- One of two bars under an alternator's stator core. It carries the core and ties the frame's two end rings together.
- Datum: x runs rearward from the front ring's rear face; radii are from the shaft's axis.
- Front ring: flat face at x = 0, bore 436 mm. Rear ring: x = 442 to 458, 436 mm outside, 376 mm bore; it may be notched.
- Core: 432.08 mm outside, pressed in from the front, and stopped at x = 243. It is 175 mm long.
- Winding cables reach radius 210 between x = 268 and 329 and must pass clear.
- Frame shell: its folded corner has a 22 mm inside radius, centred 225.6 mm from the axis on the bar's centre line, 61.3° below horizontal.
- Load: the wound core, estimated at 124 kg, puts 690 N on each bar.
- Cooling air flows along the core's back beside the bar.
- 2,400 a year.

The bar has to hold a round core true between two welded rings, so it is bored after welding; distortion is then turned away.

It is a 35 × 12 mm flat in S235, sawn to 458 mm and set on edge. On edge it takes only 12 mm of the air duct's width. Its inner edge starts at radius 211.7 and its outer edge ends at 246.7, where both corners come within 0.1 mm of the shell's bend, ready for welding. At the rear the bar reaches 6.3 mm into the rear ring, which therefore needs a notch from its rim down to radius 211.7, 12.4 mm wide.

Boring to radius 216 leaves a 4.3 mm step at x = 243, which stops the core. An 8 mm taper at the front leads the core in. Behind the step, a relief to radius 220 leaves 10 mm to the cables.

The relief is the thinnest place, 26.7 mm deep. Even with the whole load at mid-span, 690 × 442 / 4 / (12 × 26.7² / 6) gives about 53 MPa, against a yield of 235 MPa.

The model, in FreeCAD:

```python
"""Corner bar.

Here z is the brief's x, from the front ring's rear face to the rear, and x is the radius along the bar's centre line.
Sizes that end in _X are stations along the shaft, counted from 197 mm in front of that face.
"""

import FreeCAD as App
import Part
from FreeCAD import Vector

RING_X, RING_T = 177, 20
FRAME_X = RING_X + RING_T
RING_BORE = 436
BRACKET_X = 655
BAR_H = 35
CORNER_BAR_W = 12
CORNER_BAR_R = 211.7
BAR_LEAD_IN = 8
BAR_STOP_L, BAR_RELIEF_R, BAR_RELIEF_L = 10, 220, 86
CORE_X = 265
CORE_L = 175
STATOR_D = 432
HEAD_RS = (154.5, 200)


def turned(profile):
    """Revolves corners (r, z) about z."""
    # drawn on the -x side, to keep the seam clear of the bar
    points = [Vector(-r, 0, z) for r, z in profile]
    face = Part.Face(Part.makePolygon(points + points[:1]))
    return face.revolve(Vector(0, 0, 0), Vector(0, 0, 1), 360)


BAR_SEAT = [(RING_BORE / 2, 0), (STATOR_D / 2, BAR_LEAD_IN), (STATOR_D / 2, CORE_X + CORE_L - FRAME_X)]
BAR_RELIEF = [(r, BAR_SEAT[-1][1] + BAR_STOP_L + z) for r, z in ((HEAD_RS[1], -BAR_LEAD_IN), (BAR_RELIEF_R, BAR_LEAD_IN), (BAR_RELIEF_R, BAR_RELIEF_L - BAR_LEAD_IN), (HEAD_RS[1], BAR_RELIEF_L + BAR_LEAD_IN))]
r = CORNER_BAR_R
w = CORNER_BAR_W
h = BAR_H

part = Part.makeBox(h, w, BRACKET_X - FRAME_X, Vector(r, -w / 2, 0))
part = part.cut(turned([(0, 0), *BAR_SEAT, (0, BAR_SEAT[-1][1])]))
part = part.cut(turned(BAR_RELIEF))

result = part.removeSplitter()
Part.show(result)
```
